Light escapes backward from the grooved rear face of a clear plate in an inspection lamp. We need something behind the plate to send it forward again.

Measured from the lamp's centre, the plate is 198 mm square with 8 mm corner radii. It lies in a metal seat 198.5 mm square with the same radii. Plate and seat floor share an opening 122 mm across flats, with 18 mm corner chamfers and all eight corners rounded to 3.5 mm. A bonding tape, 2 mm wide and 0.2 mm thick, runs round that opening on the floor and must reach both floor and plate. The grooves have to stay dry and free of adhesive. The lamp hangs face down and runs about 30 K warmer than when it was built. 200 a year.

The piece has to be white, flat and no thicker than the tape beside it; a thicker one would hold the plate off the tape. White polyester film of 0.2 mm does this. Its self-adhesive back sticks to the floor, so the face toward the grooves is dry.

The outline repeats the plate's, 198 mm square with 8 mm radii, so it backs the plate out to its outer edges and has 0.25 mm of play a side in the seat. The inner edge is set back 2.3 mm from the opening: 2 mm for the tape and 0.3 mm so that the two don't overlap when laid by hand. An overlap would double the thickness there and tilt the plate.

It is laser-cut from the roll, which needs no die at this number.

The model, in OpenSCAD:

```openscad
// Reflector.

$fn = 96;

OPENING = 122;  // the camera's window, through every layer
OPENING_CHAMFER = 18;
OPENING_R = 3.5;  // its corners take an end mill
REFLECTOR_T = 0.2;
SEAL_W = 2;  // the bonding tape round the window
REFLECTOR_SETBACK = SEAL_W + 0.3;
GUIDE = 198;  // the clear plate, whose outline the film repeats
GUIDE_R = 8;

module window(grow = 0) {
    offset(r = OPENING_R + grow)
        offset(delta = -OPENING_R)
            hull() {
                square([OPENING, OPENING - 2 * OPENING_CHAMFER], center = true);
                square([OPENING - 2 * OPENING_CHAMFER, OPENING], center = true);
            }
}

module reflector() {
    linear_extrude(height = REFLECTOR_T)
        difference() {
            offset(r = GUIDE_R)
                square(GUIDE - 2 * GUIDE_R, center = true);
            window(REFLECTOR_SETBACK);
        }
}

reflector();
```
